- Job: two of these cross at right angles and form the core on which an ROV's tether is wound by hand.
- Datum: the middle of the winder's axis.
- End plates: two, 10 mm thick, inner faces 105.5 mm either side of the datum. Each is held by M4 × 20 countersunk screws, at 54 and 74 mm from the axis on both sides.
- Plate edges lie 88 mm from the axis sideways and 91 mm below it. The webs stand at 45 degrees.
- Tether: 30 m long, 5 mm across.
- Two clamp bars hold the tether's end on one face, 45 and 58 mm from the datum and 17 mm off the axis. Each has two 2.9 mm tapping screws 15 mm apart, reaching 9 mm deep.
- Load: the full kit, about 32 N, carried by the end plates.
- Wet use, outdoors.
- 60 a year.

The web has to hold 30 m of tether and join two plates without rusting. HDPE sheet, 10 mm thick, takes water and knocks, and a router cuts the outline in one pass.

The waist is 68 mm wide and 163 mm long, room for 32 turns. Wound round four edges, the first layer takes about 220 mm a turn and each further one some 31 mm more, so four layers hold about 34 m. They reach 54 mm from the axis. The ends flare to 84 mm, which keeps loose turns in and reaches the outer plate screws.

A 10.6 mm slot runs from one end to the middle. The second web, turned end for end, slides into it, so one shape serves both. The eight M4 holes are drilled 12 mm deep for 10 mm of screw, with 3 mm of wall beside them. The outer four break out through the flare's slope, which lies only 10.6 to 11.8 mm from the end there. Their screws stop 0.6 mm short of it, so no longer screw may be used. The clamp pilots are 2.2 mm and go right through.

The model, in build123d:

```python
"""Winder web."""

from build123d import *

PLATE_THICK = 10
PLATE_AT = (37, 248)  # inner faces, counted from the front edge of the ROV's shells; only their distance matters here
WINDER_SCREW_RADII = (54, 74)
WEB_THREAD = 12
WEB_RADIUS = 84
WEB_WAIST = 34
WEB_TIP = 8
WEB_TAPER = 24
CLAMP_AT = [(x, -17) for x in (45, 58)]  # on the web, inside the coil
CLAMP_PITCH = 15
CLAMP_PILOT = 2.2
WEB_LENGTH = PLATE_AT[1] - PLATE_AT[0]
CLAMP_HOLES = [(x, y + side * CLAMP_PITCH / 2) for x, y in CLAMP_AT for side in (-1, 1)]
WEB_HOLES = [(end * WEB_LENGTH / 2, side * r, 0) for end in (-1, 1) for side in (-1, 1) for r in WINDER_SCREW_RADII]

half, slot = WEB_LENGTH / 2, PLATE_THICK + 0.6
quarter = [(half - WEB_TAPER, WEB_WAIST), (half - WEB_TIP, WEB_RADIUS), (half, WEB_RADIUS)]
side = [(-x, y) for x, y in reversed(quarter)] + quarter
with BuildPart() as part:
    with BuildSketch() as sketch:
        Polygon(*[(x, -y) for x, y in side], *reversed(side), align=None)
        fillet(sketch.vertices().filter_by(lambda v: abs(abs(v.Y) - WEB_WAIST) < 0.1), 3.5)
        with Locations((half, 0)):  # halving slot
            SlotCenterToCenter(WEB_LENGTH, slot, mode=Mode.SUBTRACT)
    extrude(amount=PLATE_THICK / 2, both=True)
    with Locations(*WEB_HOLES):
        Cylinder(2, 2 * WEB_THREAD, rotation=(0, 90, 0), mode=Mode.SUBTRACT)
    with Locations(*CLAMP_HOLES):
        Hole(CLAMP_PILOT / 2)

result = part.part
```
